After each pull on a hand starter, this spring turns the reel back and winds in the rope. It lies in the reel, round a fixed arbor.

- Space: between 15.5 mm radius at the arbor and 41.5 mm at the reel's wall; 11.5 mm high.
- Inner end: catches the round nose of the arbor's 3 mm wall. A turning boss of 19.2 mm diameter lies inside the arbor.
- Outer end: holds on a 4.4 mm post of the reel, 43.8 mm from the axis, reached through a 6 mm gap in the wall.
- Torque: about 0.47 Nm with the rope home, and no more than 0.95 Nm after 4.4 further turns.
- Reserve: at least one turn beyond that, so the ends never stop the pull.
- Preload: two turns, wound in after assembly.
- Life: 10,000 pulls, greased, from -20 to 80 °C. 200,000 a year.

A long flat spiral gives many turns with little rise in torque. I choose spring steel strip of 0.6 × 11.112 mm, a stock 7/16 inch width that fits the 11.5 mm height. Sixteen turns in the chamber take about 3.05 m.

One turn adds 2π × 206,000 × 0.2/3050 = 85 Nmm. At home the strip stands 5.5 turns from its free shape, which gives 467 Nmm. After 4.4 more turns I expect up to 890 Nmm, or 6 × 890/(11.1 × 0.6²) = 1335 MPa. That is high, and the life must be tested. Wound solid on the arbor, the strip makes 22 turns against 20.4 at full pull, so more than one is left.

Both ends are bent into open hooks of 2.7 mm radius, 4.5 times the thickness, so they form without cracking. The inner hook turns inwards round the arbor's nose, the outer one outwards round the post. The turns lie about 2.2 mm apart at the arbor and close up towards the wall.

The model, in CadQuery:

```python
"""Rewind spring."""

import cadquery as cq

ARBOR_R = 15.5
STRIP_T = 0.6
STRIP_W = 11.112
SPRING_TURNS = 16
SPRING_OUT = 41.1
OUTER_PITCH = 0.9
HOOK_R, HOOK_LEG = 2.7, 4
SPRING_IN = ARBOR_R + STRIP_T / 2
INNER_HOOK = SPRING_IN - HOOK_R


def spring_radii():
    """The spiral's half turns, from the inside: open near the arbor and close near the wall."""
    halves = 2 * SPRING_TURNS
    gain = SPRING_OUT - SPRING_IN - OUTER_PITCH * SPRING_TURNS
    reach = [SPRING_IN + OUTER_PITCH * k / 2 + gain * (1 - (1 - k / halves) ** 2) for k in range(halves + 1)]
    return [(a + b) / 2 for a, b in zip(reach, reach[1:])]


def arc_middle(k, a, b):
    """The middle of half turn k, which spans a to b on the x axis; even ones pass below it."""
    height = abs(b - a) / 2
    return ((a + b) / 2, -height if k % 2 == 0 else height)


# Where the strip's centreline crosses the x axis, from the inner hook to the outer one
crossings = [HOOK_R - INNER_HOOK]
for k, radius in enumerate((HOOK_R, *spring_radii())):
    crossings.append(crossings[-1] + (-2 if k % 2 == 0 else 2) * radius)
crossings.append(crossings[-1] - 2 * HOOK_R)

# The two sides of the strip at those crossings
left = [x + (-1) ** k * STRIP_T / 2 for k, x in enumerate(crossings)]
right = [x - (-1) ** k * STRIP_T / 2 for k, x in enumerate(crossings)]

# Out along one side, round the end of the outer leg, and back along the other
profile = cq.Workplane("XY").moveTo(left[0], HOOK_LEG).lineTo(left[0], 0)
for k in range(len(left) - 1):
    profile = profile.threePointArc(arc_middle(k, left[k], left[k + 1]), (left[k + 1], 0))
profile = profile.lineTo(left[-1], -HOOK_LEG).lineTo(right[-1], -HOOK_LEG).lineTo(right[-1], 0)
for k in reversed(range(len(right) - 1)):
    profile = profile.threePointArc(arc_middle(k, right[k], right[k + 1]), (right[k], 0))

result = profile.lineTo(right[0], HOOK_LEG).close().extrude(STRIP_W)
```
